If someone yanks a charging cable, its cores must not feel it. Inside the control box a clamp therefore presses the jacket into a plastic cradle.
- The jacket is 15.5 mm across when free. Heights are taken from its axis.
- Cradle below: two ribs, each 1.6 mm thick, 4.2 mm apart between centres, hollowed to a radius of 6.9 mm about the axis.
- Two plastic bosses, 28 mm apart across the cable, end 1 mm above the axis. They take 2.9 mm thread-forming screws.
- Pull along the cable: 200 N.
- The insulated earth core is looped over the clamp and touches it, so nothing may cut it.
- The box is sealed, but damp can condense inside at -30 to 40 °C.
- Service staff remove and refit it with a screwdriver.
- Two per box; 60,000 a year.

The clamp has to keep its squeeze for years, and plastic would relax more, so I make it from 2 mm mild steel strip. At 60,000 a year a progressive die pays.

Three flats replace a full arch: a top and two flanks at 60°. Each touches a circle of 13.8 mm about the cable's axis, the same size as the cradle, so the 15.5 mm jacket is pinched from all sides. Straight bends are simple to press, and their inner radius of 2 mm equals the thickness.

At 10 mm wide it covers both cradle ribs, which are 5.8 mm over their outer faces. The feet sit on the bosses, with 3.4 mm holes for the screws. Each screw takes half the pull: 100 N on 2.9 x 2 mm is 17 MPa, which is little for steel. The jacket's grip is the open question and needs a pull test.

Tumbling rounds the edges for the earth core that lies on them, and 8 µm of zinc protects against condensation.

The model, in CadQuery:

```python
"""Saddle clamp. The cable runs along y; z = 0 is the underside of the feet, 1 mm above the cable's axis."""

from math import radians, tan
import cadquery as cq

CLAMP_D = 13.8
SADDLE_PITCH = 28
SADDLE_L = 39
SADDLE_W = 10
SADDLE_T = 2
SADDLE_FOOT = 1
SADDLE_ANGLE = 60

rise, slant = CLAMP_D / 2 - SADDLE_FOOT + SADDLE_T / 2, radians(SADDLE_ANGLE)
top = (CLAMP_D + SADDLE_T) / 2 * tan(slant / 2)
foot = top + (rise - SADDLE_T / 2) / tan(slant)
miter = SADDLE_T / 2 * tan(slant / 2)

upper = [(SADDLE_L / 2, SADDLE_T), (foot + miter, SADDLE_T), (top + miter, rise + SADDLE_T / 2)]
lower = [(SADDLE_L / 2, 0), (foot - miter, 0), (top - miter, rise - SADDLE_T / 2)]
outline = [
    *upper,
    *((-x, z) for x, z in reversed(upper)),
    *((-x, z) for x, z in lower),
    *reversed(lower),
]

saddle = (
    cq.Workplane("XZ")
    .polyline(outline)
    .close()
    .extrude(SADDLE_W / 2, both=True)
    # inside of the bends
    .edges("|Y and (not (<Z or >Z or <X or >X))")
    .fillet(SADDLE_T)
    # outside of the bends
    .edges("|Y and (<Z or >Z) and (not (<X or >X))")
    .fillet(2 * SADDLE_T)
)
holes = cq.Workplane("XY").rarray(SADDLE_PITCH, 1, 2, 1).circle(1.7).extrude(SADDLE_T)

result = saddle.cut(holes)
```
